Two plastic gears in a small printer motor turn on fixed pins, and this is the pin for both: 600,000 a year.

Heights are from the front face of the steel plate that carries it. The plate is 0.8 mm thick, with a 2.0 mm hole countersunk at 90 degrees to 2.8 mm on its back. Nothing may stand proud of that back. The gear has a 2.70 mm bore with a 3.3 mm countersink below. Its hub is 5.2 mm across, must rest at 0.7 mm and ends at 6.1 mm. Play on the diameter should stay under 0.1 mm, since it adds to the lost motion.

In a jam the gear pushes sideways with up to 40 N, centred at 3.4 mm. The faster gear turns at 66 rpm on grease. Gears are slipped on from the free end at assembly, and the printer's wall, which has a pocket for the pin, keeps them there.

Cold heading forms collar, shank and tail in two blows with hardly any waste. Stainless 304 needs no plating, which would change the running diameter.

That diameter is 2.63 mm, so the gear has 0.07 mm of play. A collar of 4.2 mm, 0.7 mm high, carries the hub on the ring outside its 3.3 mm countersink.

A jam bends the pin by 40 x 2.7 = 108 N mm where it leaves the collar, or about 60 MPa. The 2.0 mm shank in the plate is thinner. If the collar gave it no support at all, it would see 40 x 3.4 = 136 N mm and 173 MPa, so the collar's seat on the plate matters.

The tail is riveted into the countersink and ends flush. The pin stands 7.4 mm high, 1.3 mm above the hub, so it reaches into the wall's pocket. Above the hub it rounds into a taper that ends 1.2 mm across, which finds the bore when the gear is slipped on.

The part in CadQuery (millimetres):

```python
"""Gear pin. The collar stands on z = 0; the tail is riveted flush in the plate."""

import cadquery as cq

PLATE = 0.8
EDGE = 0.15
GEAR_BORE = 2.7
GEAR_PLAY = 0.07
PIN_D, PIN_H, PIN_TIP_D, PIN_TIP_H, PIN_TIP_BLEND = GEAR_BORE - GEAR_PLAY, 7.4, 1.2, 0.9, 1.2
PIN_COLLAR_D, PIN_COLLAR_H, RIVET_D, RIVET_HEAD_D = 4.2, 0.7, 2.0, 2.8  # riveted flush


def turned(points):
    """A section of (radius, height) points, revolved about Z."""
    return cq.Workplane("XZ").polyline(points).close().revolve(360, (0, 0, 0), (0, 1, 0))


sink = (RIVET_HEAD_D - RIVET_D) / 2
pin = turned([(0, -PLATE), (RIVET_HEAD_D / 2, -PLATE), (RIVET_D / 2, sink - PLATE), (RIVET_D / 2, 0), (PIN_COLLAR_D / 2, 0),
              (PIN_COLLAR_D / 2, PIN_COLLAR_H), (PIN_D / 2, PIN_COLLAR_H), (PIN_D / 2, PIN_H - PIN_TIP_H),
              (PIN_TIP_D / 2, PIN_H), (0, PIN_H)])
pin = pin.edges("%CIRCLE").edges(">>Z[-2]").fillet(PIN_TIP_BLEND)
pin = pin.edges("%CIRCLE").edges(cq.selectors.RadiusNthSelector(-1)).fillet(EDGE)

result = pin
```
